- Carries a robot's wrist from its elbow, with wires inside. Datum: centre of the elbow coupling's face; z points into the elbow, x along the arm.
- Elbow flange: 78 mm across, socket 64 mm in bore and 7.7 mm deep; eight M4 cone-point screws 3.8 mm in; 3 mm dowel at x = −29 mm, standing out 3 mm; 1.4 mm chamfer at the socket's mouth, for an O-ring of 1 mm cord.
- Wrist joint: its shoulder centre is at x = 188.5, z = −58.5 mm and faces back along x. It has a 68 mm body and a 54 mm spigot 7.5 mm long, with six dimples 3.6 mm from the shoulder, a dowel hole 24 mm off centre toward the elbow's plane, and an O-ring of 1 mm cord.
- A rubber band, 7.6 mm wide, covers the wrist's screws on a 65 mm seat.
- The upper arm swings past at z = 16 mm.
- Load: 55 N m. Splashes.
- 400 a year.

The two couplings face at right angles and lie 58.5 mm apart in height, so the arm has to turn a corner and then run straight. A casting can sweep from the round elbow into the tube without a joint; A356 is gravity die cast round a sand core, and both ends are milled.

The body stays below the elbow's face, clear of the passing upper arm. Its slimmest section is about 56 mm round, 90 mm out. With a 5 mm wall the section modulus is 9,400 mm³, and 55 N m gives under 6 MPa.

At the elbow stands a spigot 7.5 mm long, with dimples 3.6 mm up: 0.2 mm short of the screws, so the cones draw the faces together. An O-ring round its root is squeezed by the flange's chamfer. The wrist end is a cuff with a 54 mm socket and six M4 threads 3.8 mm in, which work the same way. Its chamfer takes the O-ring, and its outside the band.

The part in CadQuery (millimetres):

```python
"""Forearm."""

import math
import cadquery as cq


def sin(degrees):
    return math.sin(math.radians(degrees))


def cos(degrees):
    return math.cos(math.radians(degrees))


def tan(degrees):
    return math.tan(math.radians(degrees))


FOREARM = 228
WRIST_OFFSET = 113  # sideways from the base's turning axis to that of the second wrist joint


class Module:
    """One joint size. z runs from the housing's output face to the cap, x to the branch."""

    def __init__(self, r, branch_x, branch_z, locks):
        self.r = r
        self.branch_x = branch_x
        self.branch_z = branch_z
        self.locks = locks


SHOULDER = Module(r=45, branch_x=50, branch_z=56, locks=10)
ELBOW = Module(r=39, branch_x=45, branch_z=52, locks=8)
WRIST = Module(r=34, branch_x=39.5, branch_z=69, locks=6)
LEAD_IN = 0.5
SLIP = 0.02  # play on the radius of a pilot, taken off the shaft
DOWEL_TIGHT = 0.01
POINT = 140  # carbide drills
GAP = 9  # from a housing's face to the shoulder of what it drives
BAND_T = 1.5
BAND_SEAT = 8.2
SPIGOT_IN, SPIGOT_WALL, SPIGOT_L, SOCKET_L = 7, 6, 7.5, 7.7
SOCKET_CHAMFER = 1.4
LOCK_M = 4
LOCK_Z = 3.8
DIMPLE_D, DIMPLE_PILOT, DRAW = 4.2, (1.6, 2), 0.2  # each dimple lies by DRAW nearer the shoulder than its screw, whose cone so draws the faces together
DOWEL_D = 3
DOWEL_OUT = 3
DOWEL_DEEP = 3.5
DOWEL_MOUTH = 3.6
CUFF = 11
LINK_WALL = 5
ELBOW_OUT = SHOULDER.branch_x + SHOULDER.branch_z - ELBOW.branch_z + WRIST.branch_z + GAP + WRIST.branch_x - WRIST_OFFSET
FOREARM_END = FOREARM - WRIST.branch_x
FOREARM_ROWS = [
    ((39, 0), (-39, 0), 78), ((39, -7), (-38.8, -12), 78), ((39.2, -14), (-37, -29), 77.5), ((39.6, -20), (-30, -49), 76),
    ((40.5, -24), (-15.5, -67), 72), ((42.5, -26), (7, -78.5), 68), ((47.5, -27), (32, -82.5), 63), ((60, -27.5), (60, -84), 59),
    ((90, -29), (90, -85), 56), ((122, -29.5), (122, -86.5), 57), ((150, -28), (150, -89), 61), ((168, -25.5), (168, -91.5), 66),
    ((178, -24.8), (178, -92.2), 67.4),
]


def spaced(count, start=0):
    return [start + 360 * k / count for k in range(count)]


def radial(r, angles, z=0):
    """Places round a cylinder, each with its z outward."""
    return [cq.Location((0, 0, 0), (0, 0, 1), a) * cq.Location((r, 0, z), (0, 1, 0), 90) for a in angles]


def broken(points):
    """An outline of (r, z) corners; a third number chamfers that corner."""
    out = []
    for before, here, after in zip(points[-1:] + points[:-1], points, points[1:] + points[:1]):
        if len(here) == 2:
            out.append(here)
            continue
        for other in (before, after):
            share = here[2] / math.dist(here[:2], other[:2])
            out.append((here[0] + (other[0] - here[0]) * share, here[1] + (other[1] - here[1]) * share))
    return out


def turned(points):
    return cq.Workplane("XZ").polyline(broken(points)).close().revolve(360, (0, 0, 0), (0, 1, 0))


def drilled(d, depth):
    return turned([(0, 0), (d / 2, 0), (d / 2, -depth), (0, -depth - d / 2 / tan(POINT / 2))])


def spigot_r(j):
    return j.r - SPIGOT_IN


def hollow_r(j):
    return spigot_r(j) - SPIGOT_WALL


def lock_places(j, r, z=LOCK_Z):
    return radial(r, spaced(j.locks, 180 / j.locks), z)


def dimples(j):
    return lock_places(j, spigot_r(j) - SLIP, LOCK_Z - DRAW)


def countersink(d):
    return turned([(0, 0), (d / 2, 0), (0, -d / 2)])


def dowel_place(j, z):
    return (SPIGOT_WALL / 2 - spigot_r(j), 0, z)


def spigot(j):
    """The male half of a coupling, standing on its shoulder."""
    part = turned([(0, 0), (spigot_r(j) - SLIP, 0), (spigot_r(j) - SLIP, SPIGOT_L, LEAD_IN), (0, SPIGOT_L)])
    dimple = countersink(DIMPLE_D).union(drilled(*DIMPLE_PILOT)).val()
    for place in dimples(j):
        part = part.cut(dimple.moved(place))
    dowel_hole = countersink(DOWEL_MOUTH).union(drilled(DOWEL_D + 2 * SLIP, DOWEL_OUT + 2))
    return part.cut(dowel_hole.translate(dowel_place(j, SPIGOT_L)))


def socket_cut(j):
    """What is taken out for the female half: bore, tapped holes and dowel hole."""
    cut = turned([(0, 0), (spigot_r(j) + SOCKET_CHAMFER, 0), (spigot_r(j), SOCKET_CHAMFER), (spigot_r(j), SOCKET_L), (0, SOCKET_L)])
    lock_hole = cq.Workplane("XY").circle(LOCK_M / 2).extrude(-(SPIGOT_IN + 1)).val()
    for place in lock_places(j, j.r):
        cut = cut.union(cq.Workplane(obj=lock_hole.moved(place)))
    dowel_hole = drilled(DOWEL_D - 2 * DOWEL_TIGHT, DOWEL_DEEP).rotate((0, 0, 0), (1, 0, 0), 180)
    return cut.union(dowel_hole.translate(dowel_place(j, SOCKET_L)))


def cuff(j):
    """The end of a link, with the seat of its band."""
    return turned([(0, 0), (j.r - BAND_T, 0, 0.3), (j.r - BAND_T, BAND_SEAT), (j.r, BAND_SEAT), (j.r, CUFF), (0, CUFF)])


WRIST_END = cq.Plane(origin=(FOREARM_END, 0, -ELBOW_OUT), xDir=(0, 0, -1), normal=(-1, 0, 0))


def at_wrist(piece):
    return cq.Workplane(obj=piece.val().moved(cq.Location(WRIST_END)))


def forearm_section(inner, outer, width, wall):
    """An oval whose two halves are joined into one closed edge, so that the loft has a single side."""
    inner, outer = cq.Vector(inner[0], 0, inner[1]), cq.Vector(outer[0], 0, outer[1])
    across = inner - outer
    a, b = across.Length / 2 - wall, width / 2 - wall
    sketch = cq.Workplane("XY")
    for side in (1, -1):
        points = [(side * a * cos(t), side * b * sin(t)) for t in spaced(16)[:9]]
        tangents = [(0, way * side * b * math.pi / 8) for way in (1, -1)]
        sketch = sketch.spline(points, tangents=tangents, parameters=list(range(9)), scale=False)
    oval = cq.Face.makeFromWires(sketch.wire().val()).clean().outerWire()
    plane = cq.Plane(origin=(inner + outer) * 0.5, xDir=across, normal=cq.Vector(0, 1, 0).cross(across))
    return oval.moved(cq.Location(plane))


def forearm_body(wall=0):
    """The forearm's outside; with a wall, its core, which narrows toward the two couplings."""
    rows = FOREARM_ROWS[1:-1] if wall else FOREARM_ROWS
    walls = [wall * k for k in (1.8, 1.1, *[1] * (len(rows) - 3), 1.6)]
    return cq.Workplane(obj=cq.Solid.makeLoft([forearm_section(*row, thick) for row, thick in zip(rows, walls)]))


def forearm_room():
    elbow_bore = cq.Workplane("XY", origin=(0, 0, SPIGOT_L)).circle(hollow_r(ELBOW)).extrude(-(SPIGOT_L + CUFF + 2))
    wrist_bore = cq.Workplane(WRIST_END).circle(hollow_r(WRIST)).extrude(2 * CUFF)
    return forearm_body(LINK_WALL).union(elbow_bore).union(wrist_bore)


def make_forearm():
    return (
        forearm_body()
        .union(spigot(ELBOW))
        .union(at_wrist(cuff(WRIST)))
        .cut(at_wrist(socket_cut(WRIST)))
        .cut(forearm_room())
    )


result = make_forearm()
```
